- Closes the bottom of a pedestal under a machine table. The left pedestal holds a computer and the air inlet, the right one the mains inlet.
- The opening is 200 × 520 mm, between 40 mm square steel tubes. The floor's top is level with theirs, and it is welded to the two long ones.
- Datum: the opening's middle, x towards the desk's outer side, y rearwards.
- Left: a 5.5 kg computer on four M4 screws at x = 20 and 70, y = −65 and 215, driven from above. Air union, M16, at x = 45, y = −110.
- Right: cable gland, M16, at x = 45, y = 110.
- Tube spacing varies a little after welding.
- Hands reach underneath to fit the hose and cord.
- 720 a year, both sides together.

One piece can serve both sides: turned half round, the left inlet hole lands on the right one's place. The four computer holes then stay empty on the right, which costs less than a second part.

I laser cut it from 2 mm DC01 and fold four 15 mm flanges downwards. Sheet of that thickness holds press-in M4 nuts, so the computer is screwed down from above with nothing to hold below. Their holes are 5.4 mm, and the inlet hole is 16.3 mm.

The flanges stand 2° open. The face is then about 0.6 mm smaller than the opening on each side and goes in freely, while the flange edges come up to the tubes for stitch welds. They are dressed where a tube sits tight. Because hands reach underneath, the flange edges are also broken before coating.

CAD program (CadQuery, mm):

```python
"""Floor, drawn upside down about the opening's middle: its top lies on z = 0 and the flanges point to +z.
x runs towards the desk's middle; y runs forwards in the left pedestal and rearwards in the right one."""

import math
import cadquery as cq

TUBE = 40
BASE_W = 1120
BASE_D = 600
FRONT = -285
PEDESTAL = 280
MID_Y = FRONT + BASE_D / 2
OUTER_X = BASE_W / 2
BAY_X, BAY_W, BAY_D = OUTER_X - PEDESTAL / 2, PEDESTAL - 2 * TUBE, BASE_D - 2 * TUBE
THICK = 2
FLANGE, FLANGE_OPEN, SEAM = 15, 2, 0.05  # an infill's flanges stand 2 degrees open: its face has 0.6 of room a side, and their edges are dressed to the tubes
INLET_X, INLET_Y, INLET_D = 465, -95, 16  # hole in each floor for air and mains
COMPUTER_X = -465
COMPUTER_Y = 90
COMPUTER_EARS = (50, 280)
CLINCH = {3: 4.2, 4: 5.4, 6: 8.7}  # holes for self-clinching nuts and standoffs

AIR_INLET = (-INLET_X, INLET_Y)


def bent(plane, axis, across, length, t, depth, splay):
    """A sheet along axis with a flange folded up on either side, bent on an inside radius of t."""
    a = across / 2
    lean = math.radians(FLANGE_OPEN)
    inset = t * math.tan(math.radians(90 - FLANGE_OPEN) / 2)
    tip_x, tip_z = a + splay - t * math.cos(lean), depth + t * math.sin(lean)
    sheet = (
        cq.Workplane(plane)
        .polyline([
            (-a - splay, depth), (-a, 0), (a, 0), (a + splay, depth),
            (tip_x, tip_z), (a - inset, t), (-a + inset, t), (-tip_x, tip_z),
        ])
        .close()
        .extrude(length / 2, both=True)
    )
    sheet = sheet.edges(f"|{axis}").filter(lambda e: abs(e.Center().z - t) < 0.01).fillet(t)
    return sheet.edges(f"|{axis}").filter(lambda e: abs(e.Center().z) < 0.01).fillet(2 * t)


def pan(w, h, t, depth=FLANGE, splay=0):
    """A panel on z = 0 with four flanges folded up, and open corners."""
    return bent("XZ", "Y", w, h - 4 * t, t, depth, splay).union(
        bent("YZ", "X", h, w - 4 * t, t, depth, splay)
    )


def infill(w, h, t, depth=FLANGE):
    """A pan that is stitch-welded into an opening of the frame, along the edges of its flanges."""
    splay = depth * math.tan(math.radians(FLANGE_OPEN))
    return pan(w - 2 * (splay + SEAM), h - 2 * (splay + SEAM), t, depth, splay)


air_hole = (
    cq.Workplane("XY", origin=(AIR_INLET[0] + BAY_X, MID_Y - AIR_INLET[1], 0))
    .circle((INLET_D + 0.3) / 2)
    .extrude(THICK)
)
computer_holes = (
    cq.Workplane("XY", origin=(COMPUTER_X + BAY_X, MID_Y - COMPUTER_Y, 0))
    .rarray(*COMPUTER_EARS, 2, 2)
    .circle(CLINCH[4] / 2)
    .extrude(THICK)
)

result = infill(BAY_W, BAY_D, THICK).cut(air_hole).cut(computer_holes)
```
